The mechanism of an outdoor, pole-mounted circuit breaker hangs in a steel box that is open underneath. This lid is the box's only door.

- Seat: rims 16 mm wide that face down, round an opening of 856 × 198 mm. A skirt, 888 × 230 mm inside, surrounds them and ends at least 12 mm lower.
- Threads in the rims, measured from the middle of the box: nine M5 along each long side, 105 mm apart and 107 mm off the centre line; one M5 at each end, at 436 mm.
- Between lid and rims: a 3 mm foam gasket, pressed to 2 mm. A 2 mm steel sleeve round each screw stops it there. The screws have 10 mm sealing washers.
- The lid carries a membrane breather with an M12 thread and a 17 mm nut.
- Rain, frost and dust for years without a visit; IP54.
- A fitter takes it off from below.
- 1,200 a year.

The lid has to press a long foam gasket evenly and never rust. A flat sheet does this, laser-cut from 1.5 mm stainless steel 304, which needs no paint. At 1,200 a year a press tool would not pay.

It can be thin because the steel sleeves take the screws' force, so tightening doesn't bow it. Between screws, never more than about 108 mm apart, it only has to press foam.

At 886 × 228 mm it clears the skirt by 1 mm all round and overlaps the rims by 15 mm. The twenty screw holes are 6 mm, which gives the M5 screws 0.5 mm each way to meet threads in a welded frame. The 10 mm washers still cover them.

The breather's hole is 12.3 mm wide and lies 395 mm from the middle, inside the gasket. As the lid faces down within the skirt, no rain can stand on the breather.

The model, in FreeCAD:

```python
"""Bottom cover."""

import FreeCAD as App
import Part
from FreeCAD import Vector

BOX_D = 220
WALL = 3
REAR_Y = BOX_D / 2
FLARE = 8
END_T, END_X = 4, 448  # outer face of an end plate
INNER_X, INNER_Y = END_X - END_T, REAR_Y + FLARE - WALL
RIM_W = 16
COVER_T = 1.5
RIM_X, RIM_Y = INNER_X - RIM_W / 2, INNER_Y - RIM_W / 2
COVER_SIZE, COVER_CORNER, COVER_PITCH, COVER_ROW = (2 * INNER_X - 2, 2 * INNER_Y - 2), 4, 105, 9
COVER_THREAD = 5
COVER_XS = [(k - (COVER_ROW - 1) / 2) * COVER_PITCH for k in range(COVER_ROW)]
COVER_SCREWS = [(x, y) for y in (-RIM_Y, RIM_Y) for x in COVER_XS] + [(-RIM_X, 0), (RIM_X, 0)]
BREATHER_X = -395
BREATHER_D = 12
GLAND_PLAY = 0.3

length, width = COVER_SIZE
cover = Part.makeBox(length, width, COVER_T, Vector(-length / 2, -width / 2, 0))
corners = [e for e in cover.Edges if e.BoundBox.ZLength > COVER_T / 2]
cover = cover.makeFillet(COVER_CORNER, corners)

holes = [
    Part.makeCylinder((COVER_THREAD + 1) / 2, COVER_T + 2, Vector(x, y, -1))
    for x, y in COVER_SCREWS
]
holes.append(
    Part.makeCylinder((BREATHER_D + GLAND_PLAY) / 2, COVER_T + 2, Vector(BREATHER_X, 0, -1))
)  # gland hole M12

result = cover.cut(holes)
Part.show(result)
```
